The right wall of a slide-out electrostatic filter case, which also carries half the case on a rail. Datum: middle of the case's underside, x right, y rear, z up, in mm.

- End walls: inner faces at y = ±108, inner bend radius 1.2. Their flanges lap this wall's outside at x = 101.4, with 3.1 holes at y = ±98, z = 40 and 208.
- Top sheet: underside at z = 216.
- Two M4 rods at y = ±50, z = 60 clamp earthed plates against the wall.
- The last 8 kV wire runs at x = 86.4 and needs a flat earthed face 14 away.
- Rail: top face at z = 4 at y = 0, falling 2.5° to the rear; x 103.9 to 110.7, y ±66, interrupted for 24 at y = ±35. A lip lies 3 above it.
- Load on the rail: 50 N. The case enters toward −y.
- Washed often; 3,000 a year.

Wall, electrode and runner can be one sheet. Aluminium 5052, 1 mm thick, conducts, stands washing and folds without cracking. It is laser-cut, and a brake folds the foot and its skid.

The wall is 213.2 mm long, so it ends 0.2 mm before the end walls' bends begin. Its lower edge follows the rail's 2.5°, and the foot is folded out along it to x = 108.9. That puts 5 mm of foot on the rail and leaves 1.8 mm to the rail's web. The foot is longer than the rail's interruptions, so it bridges them.

In front the foot ends in a skid, 6 mm long, turned up by 15° and tapered, which finds its way under the lip.

If the rail's middle 46 mm carries all 50 N at a lever of 5.5 mm, the foot sees 275 / (46 × 1² / 6) = 36 MPa, far below the yield of 5052-H32.

The model, in build123d:

```python
"""Case side. Its foot slants as the rail does, and ends in front in a tapered, upturned skid."""

import math
from build123d import *

RIVET_HOLE = 3.1
CASE_H = 216
SIDE_T = 1
END_T = 1.2
PLATE_T = 0.8
ROD_HOLE = 4.2
INCLINE, TRACK_Z = 2.5, 4  # the case climbs its rails as it goes in
TRACK = Pos(0, 0, TRACK_Z) * Rot(-INCLINE, 0, 0)  # the underside of its feet
CHANNELS = 7
CHANNEL_W = 28
TIE_Y = 50
TIE_Z = 60
PITCH = CHANNEL_W + PLATE_T
CASE_X = (CHANNELS * PITCH - PLATE_T) / 2 + SIDE_T  # outside of the sides
CASE_Y = 108  # inside of the ends
CASE_RIVET_Y = 98
CASE_RIVET_Z = 40
TOP_RIVET_Z = CASE_H - 8
CASE_FOOT, FOOT_SPAN, SKID_L, SKID_ANGLE = 7.5, (-76, 86), 6, 15


def polar(radius, angle):
    return radius * math.cos(math.radians(angle)), radius * math.sin(math.radians(angle))


def outline(points, plane=Plane.XY):
    """A closed sketch through (x, y) or (x, y, corner radius)."""
    with BuildSketch(plane) as sketch:
        Polygon(*[p[:2] for p in points], align=None)
        for x, y, radius in (p for p in points if len(p) > 2):
            fillet(sketch.vertices().sort_by_distance((x, y, 0))[0], radius)
    return sketch.sketch


def folded(points, thickness, plane=Plane.XZ, radius=None):
    """Section of a bent sheet: one face runs through the points and the metal lies on its left."""
    radius = radius or thickness
    ways = [(Vector(b) - Vector(a)).normalized() for a, b in zip(points, points[1:])]
    near, far = [], []
    for point, before, after in zip(points, ways[:1] + ways, ways + ways[-1:]):
        across = Vector(-before.Y - after.Y, before.X + after.X) * thickness / (1 + before.dot(after))
        turn = before.cross(after).Z
        radii = [[], []] if abs(turn) < 1e-6 else [[radius + thickness], [radius]][:: 1 if turn > 0 else -1]
        near.append((*point, *radii[0]))
        far.append((point[0] + across.X, point[1] + across.Y, *radii[1]))
    return outline(near + far[::-1], plane)


inner, tip, (front, rear), (run, rise) = CASE_X - SIDE_T, CASE_X + CASE_FOOT, FOOT_SPAN, polar(SKID_L, SKID_ANGLE)
knee = front - 3
with BuildPart() as foot:
    extrude(folded([(inner, 6), (inner, 0), (tip, 0)], SIDE_T, Plane.XZ.offset(-front)), rear - front, dir=(0, 1, 0))
    extrude(folded([(knee - run, rise), (knee, 0), (front + 2, 0)], SIDE_T, Plane.YZ.offset(tip)), CASE_FOOT - 2, dir=(-1, 0, 0))
    skid = Plane(origin=(tip, knee, 0)).rotated((-SKID_ANGLE, 0, 0))
    extrude(outline([(0, -1), (-2.5, -SKID_L), (0, -SKID_L)], skid), SIDE_T, dir=skid.z_dir, mode=Mode.SUBTRACT)
with BuildPart() as side:
    with BuildSketch(Plane.YZ.offset(inner)):
        Rectangle(2 * (CASE_Y - END_T - 0.2), CASE_H, align=(Align.CENTER, Align.MIN))
        with Locations(*[(sy * CASE_RIVET_Y, z) for sy in (-1, 1) for z in (CASE_RIVET_Z, TOP_RIVET_Z)]):
            Circle(RIVET_HOLE / 2, mode=Mode.SUBTRACT)
        with Locations((-TIE_Y, TIE_Z), (TIE_Y, TIE_Z)):
            Circle(ROD_HOLE / 2, mode=Mode.SUBTRACT)
    extrude(amount=SIDE_T)
    split(bisect_by=Plane(TRACK).offset(3 * SIDE_T))
    add(TRACK * foot.part)

result = side.part
```
